A loaded magazine of forty vials is set down on this part by hand, several times a day, and is turned by it.

Datum: the magazine's underside on the shaft's axis, z up, y to the back.

- Shaft: 9.97 mm, ending at z = 5, with a flat towards the back, 4.5 mm from the axis and 6 mm long, centred at z = -6.5.
- A pulley's top face lies at z = -10.5.
- Magazine: floor 3 mm thick, its underside 48 mm across where it sits on this part; bore 20.02 mm with a 0.8 mm lead-in; a 4.05 mm hole at (0, -17) for the drive. A cap pulls it down onto the shaft.
- There are 10 mm of headroom to lift it clear. It must find its place when set down 3 mm off.
- A shelf at z = -4.5 to -3 leaves an opening 54 mm wide.
- Torque: 1.3 N m. Load: 50 N on the rim, 193 mm out.
- 300 a year.

Bore, seat and pilot must share one axis, so the hub is turned from aluminium and reamed 10 mm for the shaft.

The magazine rests on a flange 50 mm across, the widest that passes the shelf's opening with 2 mm to spare. The magazine's own seat is 48 mm across, so it tips about an edge 24 mm from the axis. A push of 50 N on the rim acts 169 mm outside that edge, so the cap must hold 50 × 169/24 = 352 N on the axis.

The pilot is 19.96 mm across for 1.6 mm, then tapers to 14.5 mm at a height of 5 mm. With the bore's lead-in, it catches a magazine up to 10.8 - 7.25 = 3.55 mm off centre, and half the headroom is enough to lift off it.

A 3.98 mm hole at (0, -17) takes a pressed 4 mm pin, which drives the magazine and sets its angle. At 1.3 N m it carries 76 N. An M4 set screw at the back bears on the shaft's flat. The 22 mm neck stands on the pulley and so sets the height.

The model, in build123d:

```python
"""Magazine hub, drawn from its foot on the pulley: z = 0 here is z = -10.5 from the brief's datum.

The constants that begin with Z_ are heights above the bench."""

from build123d import *

UP = (0, 0, 1)
RIGHT = (1, 0, 0)
BACK = (0, 1, 0)
CUT = Mode.SUBTRACT
ON_BASE = (Align.CENTER, Align.CENTER, Align.MIN)


def seat(x, y, z, way=UP, across=None):
    """A place whose z axis points along way: for a screw, towards its head."""
    return Location(Plane((x, y, z), x_dir=across or (RIGHT if abs(way[0]) < 0.5 else BACK), z_dir=way))


Z_BASE = 15  # top of the base plate
Z_POCKET = 150.5
MAGAZINE_WALL = 3
Z_HUB = Z_POCKET - MAGAZINE_WALL  # the face on which the magazine lies
DRIVE_PIN = (0, -17)
DRIVE_PIN_SEAT = 3.98
PILOT_D = 19.96
PILOT_LAND = 1.6
PILOT_TIP = 14.5
PILOT_H = 5
HUB_BORE = 10
SHOULDER_Z = 7
POST_L = 100
Z_DRIVE = Z_BASE + POST_L
PULLEY_H = 15
Z_PULLEY = Z_DRIVE + SHOULDER_Z


def disc(d, z0, z1, at=((0, 0),), mode=Mode.ADD):
    with Locations(*[(x, y, min(z0, z1)) for x, y in at]):
        Cylinder(d / 2, abs(z1 - z0), align=ON_BASE, mode=mode)


def bore(seats, d, depth, point=False):
    """Holes that go in at the seats, against their z axes; with point, they end as a drill leaves them."""
    with Locations(*[s * Pos(0, 0, -depth) for s in seats]):
        Cylinder(d / 2, depth + 0.01, align=ON_BASE, mode=CUT)
        if point:
            Cone(0, d / 2, 0.3 * d, align=(Align.CENTER, Align.CENTER, Align.MAX), mode=CUT)


def half_section(outside, inside=()):
    """The sketch of a turned piece, from its outside and its bore, each as (diameter, z) rising."""
    inside = list(inside) or [(0, outside[0][1]), (0, outside[-1][1])]
    points = [(d / 2, z) for d, z in list(outside) + inside[::-1]]
    with BuildSketch(Plane.XZ) as sketch:
        Polygon(*[p for p, q in zip(points, points[1:] + points[:1]) if p != q], align=None)
    return sketch.sketch


def hub_bore(d, z0, z1):
    return [(d + 0.6, z0), (d, z0 + 0.3), (d, z1 - 0.3), (d + 0.6, z1)]


def set_screw_hole(d, r, z):
    bore([seat(0, r, z, BACK)], d, r)


MAGAZINE_HUB_H = Z_HUB - Z_PULLEY - PULLEY_H
MAGAZINE_HUB = ([(21, 0), (22, 0.5), (22, MAGAZINE_HUB_H - 4), (50, MAGAZINE_HUB_H - 4), (50, MAGAZINE_HUB_H - 0.5), (49, MAGAZINE_HUB_H),
                 (PILOT_D, MAGAZINE_HUB_H), (PILOT_D, MAGAZINE_HUB_H + PILOT_LAND), (PILOT_TIP, MAGAZINE_HUB_H + PILOT_H)], hub_bore(HUB_BORE, 0, MAGAZINE_HUB_H + PILOT_H))

with BuildPart() as hub:
    revolve(half_section(*MAGAZINE_HUB), Axis.Z)
    set_screw_hole(4, 11, 4)
    disc(DRIVE_PIN_SEAT, 0, MAGAZINE_HUB_H, [DRIVE_PIN], CUT)

result = hub.part
```
